On a toy mop bucket, this piece squeezes the water out of a mop that is pushed in and twisted. The datum is the middle of the bucket at rim height, x lengthwise. The rim is an oval, 178 x 134 mm, with end arcs of 59 mm radius centred at x = ±30, and 1.8 mm thick. It is flat from x = 13 to the +x end. Outside, a collar ends in a ledge 9 mm down; inside, the bucket is 93 mm deep. Its inside steps in 7 mm below the rim and then tapers: 20 mm down, the wall lies 10.2 mm in from the rim's outline. The −x end has a spout that must stay open, and a carrying handle's pivots sit at x = 0.

The mop has a stiff cup, 33 mm across, with a bunch of cloth round it. It pushes straight down at x = 30 with 50 N, and the wringer must not come up with it. Water is soapy, and 100,000 pieces are needed a year.

The mop needs a hole that tightens as it goes down, so the heart of the piece is a funnel on the line x = 30. It narrows from 72 mm at the mouth to 30 mm at its floor, 38 mm below the rim. Twelve slots in it grip the cloth and drain the water, and twelve more pierce the outer cone.

The material is polypropylene, 1.8 to 2 mm thick. All slots and openings run straight up and down, so the mould needs no slides.

The push goes from the funnel through a well, 20 mm deep, to a flange on the rim. The flange covers only the part beyond x = 23, which leaves the spout free. The unsupported side therefore sinks, by an estimated 5 mm at 50 N, until the well leans on the bucket's wall.

Three tabs reach down outside the collar. Their 7.6 mm hooks catch under its ledge by about 0.6 mm, and ribs inside the rim keep them there.

The model, in FreeCAD:

```python
"""Wringer. The origin is the middle of the bucket, at the height of its rim."""

import FreeCAD as App
import Part
from FreeCAD import Vector
from math import atan, cos, degrees, hypot, radians, sin, tan

WALL, THIN = 2, 1.8  # thickness of the strainer's crest, and of the other walls
DRAFT, CORE_DRAFT = 1, 0.6
BARB = 0.6  # what the hooks catch by
OVAL_A, OVAL_B, OVAL_C = 89, 67, 30  # half length, half width, centres of the end arcs
BUCKET_H = 95
STEP_Z = 86
FLANGE_X, FLANGE_OUT, SKIRT_H = 23, 2.4, 5
WELL_IN, WELL_DEPTH = 9.3, 20
CONE_H, CONE_R0, CONE_R1, SLATS = 12, 45, 40.5, 12
FUNNEL = ((36, CONE_H), (29, 3.5), (15, -38))  # radius, height
WRINGER_HEARTS = 6
TAB_W, TAB_X, HOOK_W = 22, 34, 8


def rise(length, angle=DRAFT):
    return length * tan(radians(angle))


def loft(*wires):
    return Part.makeLoft(list(wires), True, True)


def polygon(points):
    return Part.makePolygon([*points, points[0]])


def prism(points, half):
    """Extrudes an outline of (x, z) points by half to both sides of the XZ plane."""
    return Part.Face(polygon([Vector(x, -half, z) for x, z in points])).extrude(Vector(0, 2 * half, 0))


def heart(w, h):
    points = [(0, -h / 2), (0.3 * w, -0.15 * h), (w / 2, 0.24 * h), (0.26 * w, h / 2), (0, 0.34 * h)]
    curve = Part.BSplineCurve()
    curve.interpolate(
        Points=[Vector(x, y, 0) for x, y in points],
        InitialTangent=Vector(1, 0.5, 0),
        FinalTangent=Vector(-1, -0.7, 0),
    )
    side = curve.toShape()
    return Part.Face(Part.Wire([side, side.mirror(Vector(0, 0, 0), Vector(1, 0, 0))]))


OVAL_R = OVAL_A - OVAL_C
OVAL_D = (OVAL_C**2 - (OVAL_B - OVAL_R) ** 2) / (2 * (OVAL_B - OVAL_R))  # the side arcs' centres, across the middle
OVAL_JOIN = degrees(atan(OVAL_C / OVAL_D))  # where a side arc ends


def oval(out, z):
    """The bucket's four-arc outline, grown by out, at the height z."""
    r = OVAL_R + out
    x, y = OVAL_C + r * sin(radians(OVAL_JOIN)), r * cos(radians(OVAL_JOIN))
    a, b = OVAL_A + out, OVAL_B + out
    points = [Vector(*p, z) for p in ((x, -y), (a, 0), (x, y), (0, b), (-x, y), (-a, 0), (-x, -y), (0, -b), (x, -y))]
    return Part.Wire([Part.Arc(*points[i:i + 3]).toShape() for i in (0, 2, 4, 6)])


def wringer_tabs():
    """Where the three tabs lie on the bucket's collar; each one's x points outward."""
    angle = degrees(atan(TAB_X / (OVAL_B + OVAL_D - 5)))
    sides = [
        App.Placement(Vector(0, -s * OVAL_D, 0), App.Rotation(Vector(0, 0, 1), s * (90 - angle)))
        * App.Placement(Vector(OVAL_B + OVAL_D, 0, 0), App.Rotation())
        for s in (1, -1)
    ]
    return [App.Placement(Vector(OVAL_A, 0, 0), App.Rotation()), *sides]


def at_tabs(shape):
    return [shape.transformed(tab.toMatrix()) for tab in wringer_tabs()]


HOOK_Z = STEP_Z - BUCKET_H - 0.15


def rectangle(length, width, z):
    x, y = length / 2, width / 2
    return polygon([Vector(-x, -y, z), Vector(x, -y, z), Vector(x, y, z), Vector(-x, y, z)])


def hook_window():
    # Opening in the flange for the steel that forms a hook
    top = THIN + 1
    grow = 2 * rise(top - HOOK_Z, CORE_DRAFT)
    return loft(rectangle(2, HOOK_W, HOOK_Z), rectangle(2 + grow, HOOK_W + grow, top))


def skirt(inset, top):
    return loft(*[oval(FLANGE_OUT - inset - rise(z), z) for z in (-3 * WELL_DEPTH, top)])


def well(inset, top):
    return loft(*[oval(rise(z, 4.5) - WELL_IN - inset, z) for z in (inset - WELL_DEPTH, top)])


def funnel_underside():
    """Radius and height, from the foot of the cone over the crest to the funnel's floor."""
    (mouth, top), (knee, knee_z), (floor, floor_z) = FUNNEL
    return [(CONE_R0 - THIN + 0.3, -WELL_DEPTH), (CONE_R1 - THIN + 0.3, top - WALL), (mouth + 0.7, top - WALL), (knee + 1.6, knee_z - 0.9),
            (floor + 1.3, floor_z - THIN), (0, floor_z - THIN)]


def slot_section(inner, outer, half, out, z):
    """A gap between two rays from the middle, grown by out on every side."""
    x0, x1 = inner - out, outer + out
    y0, y1 = [half * x + out * hypot(1, half) for x in (x0, x1)]
    return polygon([Vector(*p, z) for p in ((x0, -y0), (x1, -y1), (x1, y1), (x0, y0))])


def strainer_slots():
    """The gaps beside one slat of the cone and of the funnel; all run along the pull."""
    slots = []
    for inner, outer, z, share in ((CONE_R1 - 2, CONE_R0 + 0.5, THIN - WELL_DEPTH, 0.9), (FUNNEL[2][0] - 1, FUNNEL[1][0] + 1.4, FUNNEL[2][1] - 2.3, 0.7)):
        half = share * rise(1, 90 / SLATS)
        top = CONE_H + 1
        slots.append(loft(slot_section(inner, outer, half, 0, z), slot_section(inner, outer, half, rise(top - z, CORE_DRAFT), top)))
    return slots


floor, far = THIN - WELL_DEPTH, 2 * OVAL_A
AXIS = Vector(0, 0, 0), Vector(0, 0, 1)

foot = [(CONE_R1, CONE_H), (CONE_R0, floor), (CONE_R0 + 2, floor), (CONE_R0 + 2, -WELL_DEPTH)]
profile = [(0, FUNNEL[-1][1]), *reversed(FUNNEL), *foot, *funnel_underside()]
strainer = Part.Face(polygon([Vector(r, 0, z) for r, z in profile])).revolve(*AXIS, 360)
strainer = strainer.rotated(*AXIS, 180 / SLATS)  # the seam lies in a gap, so every slat stays whole
for slot in strainer_slots():
    for i in range(SLATS):
        strainer = strainer.cut(slot.rotated(*AXIS, (i + 0.5) * 360 / SLATS))
heart_hole = (
    heart(8, 5)
    .extrude(Vector(0, 0, CONE_H))
    .rotated(*AXIS, -90)
    .translated(Vector((FUNNEL[0][0] + FUNNEL[1][0]) / 2 + 0.3, 0, 0))
)
for i in range(WRINGER_HEARTS):
    strainer = strainer.cut(heart_hole.rotated(*AXIS, i * 360 / WRINGER_HEARTS))

hanging = prism([(FLANGE_X, 0), (FLANGE_X + 1, -SKIRT_H), (far, -SKIRT_H), (far, 0)], far)
flap_outline = [(TAB_W / 2 + 1, 0), (TAB_W / 2 - 3, HOOK_Z - 3.5), (3 - TAB_W / 2, HOOK_Z - 3.5), (-TAB_W / 2 - 1, 0)]
flap = Part.Face(polygon([Vector(-5, y, z) for y, z in flap_outline])).extrude(Vector(10, 0, 0))
flap = flap.makeFillet(7.5, [e for e in flap.Edges if e.BoundBox.ZMax < HOOK_Z - 3 and e.BoundBox.XLength > 5])
hanging = hanging.multiFuse(at_tabs(flap)).removeSplitter()
hanging = hanging.common(skirt(0, 0)).cut(skirt(THIN, 0))

flange = loft(*[oval(FLANGE_OUT - rise(z), z) for z in (0, THIN)])
flange = flange.makeFillet(1.5, [e for e in flange.Edges if e.BoundBox.ZMin > THIN / 2])
wringer = (
    flange
    .common(Part.makeBox(far, 2 * far, 2 * far, Vector(FLANGE_X, -far, -far)))
    .fuse(well(0, 0))
    .cut(well(THIN, 2 * THIN))
)
behind = prism([(FLANGE_X, 0), (0, floor + 1), (0, -far), (-far, -far), (-far, 0)], far)
wringer = wringer.cut(behind).fuse(hanging)

# a hook under the bucket's collar, and a rib inside it that keeps it on the hook
z = HOOK_Z
hook = prism([(-BARB - 0.2, z), (1.4, z), (1.4, z - 3), (0.6, z - 3), (-BARB - 0.2, z - 0.6)], HOOK_W / 2 - 0.2)
rib = prism([(-WELL_IN - 1, 0.5), (-THIN - 0.15, 0.5), (-THIN - 0.2, -2.5), (-THIN - 2, -4.5), (-WELL_IN - 1, -4.5)], 0.6)
wringer = wringer.multiFuse(at_tabs(hook) + at_tabs(rib))
for window in at_tabs(hook_window()):
    wringer = wringer.cut(window)

wringer = (
    wringer
    .cut(Part.makeCylinder(CONE_R0 + 1, far, Vector(OVAL_C, 0, -far / 2)))
    .fuse(strainer.translated(Vector(OVAL_C, 0, 0)))
    .removeSplitter()
)

result = wringer
Part.show(result)
```
